- Holds the servo that turns a robot's head by toothed belt, and lets the belt be tightened.
- Datum: the head's axis; y runs to the servo's shaft, nominally 39.5 mm away and adjustable by 1 mm either way.
- It lies on a flat deck with M3 threads at (±27, 10) and (±27, 27).
- A bearing flange of 20 mm radius stands up from the deck round the axis.
- Servo case: 19.8 mm wide, from 10.2 mm inside its shaft to 30.4 mm outside. Its ears press on this part from below, with holes 14 mm inside and 34 mm outside the shaft, 10 mm apart, for M3 screws. Ribs 1.5 mm wide stand up on the ears, 4.5 mm long.
- Two M3 posts for an upper bearing: 25 mm either side of the servo's shaft.
- A shell encloses it at 85 mm radius.
- Belt pull: 21 N. One a year.

The whole plate slides, so servo, pulley and upper bearing keep their places to each other while the belt is tightened. It is laser-cut from 3 mm aluminium sheet and tumbled.

Four slots, 3.4 mm wide with 2 mm of travel, sit over the deck's threads and give the 1 mm either way. Spread over 54 mm, they also hold the plate square against the 21 N pull.

A round bite of 21.5 mm radius clears the bearing flange: 20 mm, 1 mm of travel and 0.5 mm of air. It leaves 2.8 mm of metal beside the inner servo holes.

The servo's opening is 20.2 × 41 mm. A 2.4 mm slot runs 5 mm past each end of the case, so the ears' ribs don't hold the servo off the plate. A 30 mm wide arm surrounds the opening. Its corners reach 80 mm from the axis, or 81 mm with the plate pulled out, inside the shell.

CAD program (CadQuery, mm):

```python
"""Servo plate."""

import cadquery as cq

SERVO_NEAR, SERVO_FAR, SERVO_W = 10.2, 30.4, 19.8
EAR_X, EAR_Y = (-14, 34), 5  # servo hole pattern 48 x 10
CARD = 64
CARD_HOLES = 54
PLATE_T = 3
BELT_SPAN = 39.5
HOUSING_FLANGE_D = 40
TENSION_SLOT = 2
TENSION_Y = 10
SLIDE_Y = (4, 46)
SLIDE_ARM = (30, 60)
BRIDGE_SPAN = 50
CLEAR = {2: 2.4, 2.5: 2.9, 3: 3.4, 6: 6.2, 8: 8.4}
CARD_CORNERS = [(x * CARD_HOLES / 2, y * CARD_HOLES / 2) for x in (-1, 1) for y in (-1, 1)]
TURRET_EARS = [(y, BELT_SPAN + x) for x in EAR_X for y in (-EAR_Y, EAR_Y)]
CLINCH_NUTS = [(side * CARD_HOLES / 2, TENSION_Y) for side in (-1, 1)]
TENSION_SCREWS = CLINCH_NUTS + [corner for corner in CARD_CORNERS if corner[1] > 0]
BRIDGE_POSTS = [(side * BRIDGE_SPAN / 2, BELT_SPAN) for side in (-1, 1)]
SLIDE_CLEAR_R = HOUSING_FLANGE_D / 2 + TENSION_SLOT / 2 + 0.5

length = SERVO_NEAR + SERVO_FAR
servo_centre = (0, BELT_SPAN + (SERVO_FAR - SERVO_NEAR) / 2)


def rounded_plate(centre, width, height, radius):
    return (
        cq.Workplane("XY")
        .pushPoints([centre])
        .rect(width, height)
        .extrude(PLATE_T)
        .edges("|Z")
        .fillet(radius)
    )


plate = (
    rounded_plate((0, sum(SLIDE_Y) / 2), CARD + 1, SLIDE_Y[1] - SLIDE_Y[0], 5)
    .union(rounded_plate(servo_centre, *SLIDE_ARM, 6))
    .cut(rounded_plate(servo_centre, SERVO_W + 0.4, length + 0.4, 0.5))
    .pushPoints([servo_centre])
    .slot2D(length + 10, 2.4, 90)
    .cutBlind(PLATE_T)
    .pushPoints([(0, 0)])
    .circle(SLIDE_CLEAR_R)
    .cutBlind(PLATE_T)
    .pushPoints(TENSION_SCREWS)
    .slot2D(TENSION_SLOT + CLEAR[3], CLEAR[3], 90)
    .cutBlind(PLATE_T)
    .pushPoints(TURRET_EARS + BRIDGE_POSTS)
    .circle(CLEAR[3] / 2)
    .cutBlind(PLATE_T)
)

result = plate
```
